Under a micro quadcopter's frame plate a flat 14 g battery is strapped on, and it must not slide or chafe. Two pads per craft go between them, 20,000 a year.

Origin at the craft's centre, y towards the tail:
- Battery: 34 mm wide and 4 mm thick, from y = -21 to y = 29.
- Strap: 10 mm wide, from y = -4 to y = 6, with 1 mm of it under the battery.
- The plate's underside is 6.2 mm above the floor. Nothing may touch the floor when the craft stands.
- Four flush screw heads, in 3.2 mm countersinks at (±13, ±11), must not rub the battery's soft wrap.
- The screws must be reachable for repairs.
- A crash knock of about 22 times gravity tries to slide the battery.

A knock of 22 times gravity pushes the 14 g battery with 3 N. Rubber on its wrap, with friction of about 0.5, holds that if the strap presses with 6 N. So each pad is self-adhesive rubber sheet, die-cut, stuck to the plate and peeled off when a screw has to come out.

Thickness is limited by the floor: 6.2 - 4 - 1 leaves 1.2 mm for pad and clearance. At 0.5 mm the strap still clears by 0.7 mm.

Each pad is 30 x 10 mm and, centred at y = ±14, covers two screws with 0.4 mm to spare round their countersinks. It stays inside the battery's 34 mm width and ends at least 3 mm from the strap, which can so be pulled through freely. The two pads support the battery on both sides of the strap, so it doesn't rock. Corners are rounded by 1 mm against peeling.

The model, in FreeCAD:

```python
"""Cell pad. The origin is the pad's own centre, which lies at y = 14 or -14 on the craft; z = 0 is the face on the battery."""

import FreeCAD as App
import Part
from FreeCAD import Vector

PAD_R = 1
GRIP_W = 30
GRIP_L = 10
GRIP_T = 0.5
width = GRIP_W
length = GRIP_L
thickness = GRIP_T

sheet = Part.makeBox(width, length, thickness, Vector(-width / 2, -length / 2, 0))
corners = [
    e for e in sheet.Edges
    if e.BoundBox.ZLength > thickness / 2
]
result = sheet.makeFillet(PAD_R, corners)

Part.show(result)
```
